Where the lead leaves a small servo's case, it needs a soft bush that guards it against bending and tugging.

- The lead is flat: three cores of 1.2 mm, side by side.
- The case wall is 1.05 mm thick. Its opening is 5.0 mm wide and 2.3 mm high, centred on the lead, and is split between two case pieces that close on the bush from above and below.
- The closed case should press the bush onto the lead, so that it does not slide.
- The bush must not pull out or push in.
- It may stand out by 6 mm at most from the wall's outer face.
- It is threaded on the lead before soldering.
- Dust and handling outside, grease inside, -10 to 50 °C.
- Needed: 50,000 a year.

The case closes on the bush, so a soft material can do the gripping. I choose TPE, moulded lying flat, with a slide that forms the lead's hole.

The neck in the wall is 5.0 × 2.6 mm, 0.3 higher than the opening. Above and below the lead there is 0.7 mm of wall, 1.4 in all, so closing the case squeezes it by a fifth onto the cores. The hole is 3.6 × 1.2 mm, the size of the three cores, and still lets the lead be threaded through beforehand.

A flange of 6.2 × 3.6 mm behind the wall stops the bush from pulling out. A rounded bead of 6.4 × 3.6 outside stops it from going in and covers the opening. The neck is 0.05 longer than the wall is thick.

Outside the bead, a nose 2.4 mm long tapers by 5° a side, so the lead bends over a softer end. In all it stands out 3.6 mm.

CAD program (CadQuery, mm):

```python
"""Grommet. The cores run along x, side by side in y; x = 0 is the outer face of the wall."""

import cadquery as cq

WALL = 1.05
CORE_D = 1.2
NECK_W, NECK_H, FLANGE_W, FLANGE_H, FLANGE_T, GROMMET_PLAY = 5.0, 2.6, 6.2, 3.6, 0.8, 0.05
BEAD_W, BEAD_H, BEAD_T, NOSE_W, NOSE_H, NOSE_L, NOSE_TAPER = 6.4, 3.6, 1.2, 5.4, 2.9, 2.4, 5

bead = (
    cq.Workplane("YZ")
    .rect(BEAD_W, BEAD_H)
    .extrude(BEAD_T)
    .edges("|X")
    .fillet(0.8)
    .faces("<X or >X")
    .edges()
    .fillet(0.45)
)

nose = (
    cq.Workplane("YZ")
    .workplane(offset=BEAD_T)
    .placeSketch(cq.Sketch().rect(NOSE_W, NOSE_H).vertices().fillet(0.7))
    .extrude(NOSE_L, taper=NOSE_TAPER)
    .faces(">X")
    .edges()
    .fillet(0.2)
)

# neck in the wall and flange behind it
neck = cq.Workplane("YZ").rect(NECK_W, NECK_H).extrude(-(WALL + GROMMET_PLAY))
flange = (
    cq.Workplane("YZ")
    .workplane(offset=-WALL - GROMMET_PLAY - FLANGE_T)
    .rect(FLANGE_W, FLANGE_H)
    .extrude(FLANGE_T)
    .edges("|X")
    .fillet(0.5)
)

cores = cq.Workplane("YZ").slot2D(3 * CORE_D, CORE_D).extrude(BEAD_T + NOSE_L, both=True)

result = bead.union(nose).union(neck).union(flange).cut(cores)
```
